A cable spool turns with its axle between two holders and is later dropped from a rover as an anchor, so weight in it is welcome. At each end, this part keeps the spool away from the holder.

- Axle: 8 mm across, turning with the spool.
- From the spool's end face to the holder's bush there are 16 mm.
- The bush is a dry-running polymer with a collar 15 mm across. The part turns against it.
- Three M3 button heads, 5.7 mm across, stand on the spool's end face on an 8.5 mm radius.
- A spring presses the spool toward one side with 20 N.
- The spool must turn freely, with little end play.
- Dust and vacuum; no grease.

Four a year.

The screw heads set the outside. They come within 5.65 mm of the axis, so an 11 mm sleeve just passes between them, with 0.15 mm to spare. The bore is 8.2 mm and slides over the axle freely.

Within those limits I want as much end face as possible, since it rubs on the polymer collar under 20 N. After the 0.3 mm chamfers about 32 mm² remain, so the pressure is 0.6 MPa, mild for a dry bush.

The length is 15.95 mm. With every part at its nominal size, that leaves 0.05 mm at each end of the spool, 0.1 mm in all, enough to turn without clamping. Facing on the lathe holds the length easily, but not the play: the spool's 112 mm core alone may be 0.3 mm too long at general tolerances, and the spool would then clamp. So the spacers are first turned 0.5 mm too long. Mount the empty holders, push them toward each other on their locating pins, and measure between their inner faces close under the rover's floor; lower down the reading is wrong, since empty holders tilt. Take off the thickness of the two bush collars and the length over the spool's end faces; then face both spacers to half of what remains, less 0.05 mm, and chamfer them. 303 stainless turns well, gives the bush a smooth face that doesn't corrode, and adds a little to the anchor's weight.

CAD program (CadQuery, mm):

```python
"""Axle spacer."""

import cadquery as cq

DRUM_W = 112
DRUM_FLANGE_T = 2
DRUM_AXLE_D = 8
DRUM_SPACER_D = 11
HOLDER_Y = 75
BUSH = (8, 10, 5.5, 15, 1)

DRUM_SPACER_Y = DRUM_W / 2 + DRUM_FLANGE_T
DRUM_SPACER_L = HOLDER_Y - BUSH[4] - DRUM_SPACER_Y - 0.05

spacer = (
    cq.Workplane("XY")
    .circle(DRUM_SPACER_D / 2)
    .extrude(DRUM_SPACER_L)
    .faces("<Z or >Z")
    .edges()
    .chamfer(0.3)
    .faces("<Z")
    .workplane(origin=(0, 0, 0))
    .hole(DRUM_AXLE_D + 0.2)
)

result = spacer
```
